- Holds motor and gears at one end of a robot vacuum's roller, and closes that end of the roller's trough.
- Datum: the roller's axis, on the gear side of the motor's plate.
- The trough ends 2 mm inboard. It has 21 mm inner and 23 mm outer radius and is open from 13 mm below the axis.
- Motor axis 8.3 mm forward and 39.0 mm up; the motor lies inboard, 27.7 mm across and 38 mm long, with a 10 mm boss and M2.5 holes 16 mm apart.
- A 2 mm gear pin sits halfway between the two axes. Gears have 16.2 mm tip radius and reach 9.9 mm outboard.
- The roller's shaft runs in a bush 8 mm across and 3 mm long.
- The floor is 20 mm below the axis. A lid closes the outboard side and carries the far ends of the gear pin and the roller's shaft.
- Roller torque 0.06 N m at 1,100 rpm, up to 0.3 N m in a jam; hair and dust.
- 100,000 a year.

Hair must reach neither the gears nor the gap at the trough's end, so the gear case and the trough's end wall are one ABS moulding, welded to the trough.

The 2 mm end plate follows the trough's outline with 23.3 mm radius. A spigot of 41.8 mm diameter, cut down to an arc at the front and one at the back, enters the trough by 2 mm. It centres the bush fore and aft and stops it upward. Nothing stops it downward, where the trough's walls run straight, or from turning about the roller's axis, so the welding fixture must hold the case up against the trough and at its angle.

The gear box stands outboard, 10.1 mm deep, with walls that the draft thins from 1.7 mm at the plate to 1.4 mm at the rim. Its radius round the output gear is 18.5 mm. That leaves about 0.7 mm inside for the teeth and 1.5 mm below to the floor, so I cannot make it larger.

The motor lies back over the trough with about 3 mm between them, which keeps the drive short across the robot.

The bush goes in from the roller side against a lip. A spacer holds the gear pin in a press fit, and four lugs take the lid's screws.

The model, in build123d:

```python
"""Brush gear case. Its origin is the brief's datum; x points to the robot's back, y up and z outboard."""

import math
from build123d import *

WALL, THIN, DRAFT = 2, 1.6, 0.6
TIGHT = 0.04
SEAM = 0.2
LUG_D = 5
SMALL_PILOT_D = 1.75
MODULE = 0.7
PINION_TEETH = 12
WHEEL_TEETH = 45
CENTRES = MODULE * (PINION_TEETH + WHEEL_TEETH) / 2
LAYER = 4.5
FIRST_LAYER = 1
CASE_R, DEEP, SHALLOW = 18.7, 14.6, 10.1
PIN_D, PIN_SEAT, PINS = 2, 1.97, {DEEP: (16, (-1.1, -0.3)), SHALLOW: (12, (-0.8,))}  # length of the pins, and where each starts
MOUNT, BRUSH_MOUNT = (2, 6.4, 17, 3), (2.3, 10, 16, 2.5)  # shaft, boss, screw centres and thread of motors 370 and 520, and of motor 385
SHAFT_D = 5
BUSH_D = 8
BUSH_H = 3
SEAT_H = 4
BUSH_BOSS_D = 11.5
ROLLER_Y = -30
ROLLER_Z = 20
TROUGH_R = 23
SKIRT_Z = 7
BRUSH_LEAN = 12


def polar(r, angle, about=(0, 0)):
    return about[0] + r * math.cos(math.radians(angle)), about[1] + r * math.sin(math.radians(angle))


def rect(x0, x1, y0, y1, r=0, grow=0):
    w, h = abs(x1 - x0) + 2 * grow, abs(y1 - y0) + 2 * grow
    with BuildSketch() as sketch:
        with Locations(((x0 + x1) / 2, (y0 + y1) / 2)):
            RectangleRounded(w, h, r) if r else Rectangle(w, h)
    return sketch.sketch


def tile(w, h, at=(0, 0), r=0, turn=0):
    return Pos(*at) * Rot(0, 0, turn) * rect(-w / 2, w / 2, -h / 2, h / 2, r)


def discs(d, *points):
    with BuildSketch() as sketch:
        Circle(d / 2)
    return [Pos(*p) * sketch.sketch for p in points or [(0, 0)]]


def disc(d, at=(0, 0)):
    return discs(d, at)[0]


def hull(*circles):
    """The outline of a belt round circles (x, y, r), given in their order round it."""
    if sum(a[0] * b[1] - b[0] * a[1] for a, b in zip(circles, [*circles[1:], circles[0]])) < 0:
        circles = circles[::-1]
    pairs = list(zip(circles, [*circles[1:], circles[0]]))
    normals = [math.degrees(math.atan2(b[1] - a[1], b[0] - a[0]) - math.acos((a[2] - b[2]) / math.dist(a[:2], b[:2]))) for a, b in pairs]
    with BuildSketch() as sketch:
        with BuildLine():
            for k, (a, b) in enumerate(pairs):
                middle = normals[k - 1] + (normals[k] - normals[k - 1]) % 360 / 2
                ThreePointArc(*(polar(a[2], n, a) for n in (normals[k - 1], middle, normals[k])))
                Line(polar(a[2], normals[k], a), polar(b[2], normals[k], b))
        make_face()
    return sketch.sketch


def prisms(sketches, z0, z1, draft=None, on=Plane.XY, r=0):
    """Extrusions from z0 to z1 that narrow by the draft on their way; walls to 3 mm go without. r rounds their far end."""
    height, solids = abs(z1 - z0), []
    taper = (DRAFT if height > 3.01 else 0) if draft is None else draft
    for sketch in sketches if isinstance(sketches, list) else [sketches]:
        for face in sketch.faces():
            solid = extrude(face if face.normal_at().Z > 0 else -face, height, taper=taper, mode=Mode.PRIVATE).solid()
            if r:
                solid = solid.fillet(r, solid.edges().group_by(Axis.Z)[-1])
            solids.append(on.location * Pos(0, 0, z0) * (solid if z1 > z0 else solid.mirror(Plane.XY)))
    return solids


def pad(*sizes, **options):
    add(prisms(*sizes, **options))


def pocket(*sizes, **options):
    add(prisms(*sizes, **options), mode=Mode.SUBTRACT)


def holes(d, points, z0, z1, on=Plane.XY):
    pocket(discs(d, *points), z0, z1, 0, on)


def pilots(d, points, mouth, end):
    """Cored holes with draft, d across at half their depth."""
    pocket(discs(d + abs(end - mouth) * math.tan(math.radians(DRAFT)), *points), mouth, end, DRAFT)


def layer(k):
    return FIRST_LAYER + k * LAYER


def motor_holes(axes, mount):
    """The motor's two screws stand square to the first pair of gears."""
    toward = math.degrees(math.atan2(axes[1][1] - axes[0][1], axes[1][0] - axes[0][0]))
    return [polar(mount[2] / 2, toward + a, axes[0]) for a in (90, -90)]


def motor_side(axes, depth, pin_hole, mount=MOUNT, on=Plane.XY):
    """Spacers and holes of the plate that carries the motor; each gear pin is shut in between two blind holes."""
    loose = pin_hole > PIN_D
    for k, (at, start) in enumerate(zip(axes[1:-1], PINS[depth][1])):
        pad(disc(5.2, at), 0, layer(k) - SEAM, on=on)
        pocket(disc(pin_hole + 0.06 * loose, at), layer(k) - SEAM, start - 0.1 * loose, DRAFT * loose, on)
    pocket([disc(mount[1] + 0.1, axes[0]), *discs(mount[3] + SEAM, *motor_holes(axes, mount))], -WALL, 0, on=on)


def seat_mouth(at, mouth, way):
    pocket(disc(BUSH_D + 0.6, at), mouth, mouth + way * 0.6, 30)


def bush_seat(at, inner, outer):
    """The bush goes in at the end of lower z, the roller's side, and stops on a lip; the hexagon on the roller's shaft behind it keeps it there."""
    mouth = min(inner, outer)
    pad(disc(BUSH_BOSS_D, at), inner, outer)
    holes(SHAFT_D + 1, [at], inner, outer)
    holes(BUSH_D - TIGHT, [at], mouth, mouth + BUSH_H)
    seat_mouth(at, mouth, 1)


def open_case(circles, lugs, axes, depth, mount=MOUNT, flanged=False):
    """A case with the motor on its back, open toward its lid."""
    pad([hull(*circles), *discs(LUG_D, *lugs)], *((-WALL, depth) if flanged else (depth, -WALL)), 1)
    pocket(hull(*[(x, y, r - THIN) for x, y, r in circles]), depth, 0, r=THIN / 2)
    pilots(SMALL_PILOT_D, lugs, depth, depth - 6)
    motor_side(axes, depth, PIN_SEAT, mount)
    bush_seat(axes[-1], 0, -SEAT_H)
    away = math.degrees(math.atan2(axes[-1][1] - axes[-2][1], axes[-1][0] - axes[-2][0]))
    pad(tile(2, 6, polar(5.3, away, axes[-1]), turn=away), 0, layer(len(axes) - 2) - SEAM)  # thrust rib


BRUSH_AXES = [polar(k * CENTRES, 90 + BRUSH_LEAN) for k in (2, 1, 0)]
BRUSH_CIRCLES = [(*BRUSH_AXES[0], 14), (*BRUSH_AXES[1], CASE_R), (0, 0, CASE_R - 0.2), (*BRUSH_AXES[1], CASE_R)]
BRUSH_LUGS = [polar(15.6, 60, BRUSH_AXES[0]), polar(15.6, 150, BRUSH_AXES[0]), (18.4, 9.8), (-15, -13.5)]


def trough_profile(r, bottom):
    arc = hull((ROLLER_Y, ROLLER_Z, r), (ROLLER_Y, ROLLER_Z - 40, r + 0.5))
    return arc & rect(-100, 100, bottom, 100)


with BuildPart() as case:
    pad(Pos(-ROLLER_Y, -ROLLER_Z) * trough_profile(TROUGH_R + 0.3, SKIRT_Z), -WALL, 0)
    open_case(BRUSH_CIRCLES, BRUSH_LUGS, BRUSH_AXES, SHALLOW, BRUSH_MOUNT, flanged=True)
    spigot = (disc(2 * (TROUGH_R - WALL) - SEAM) - disc(2 * (TROUGH_R - 2 * WALL))) & rect(-30, 30, -8, 14)
    pad(spigot, -WALL, -2 * WALL)

result = case.part
```
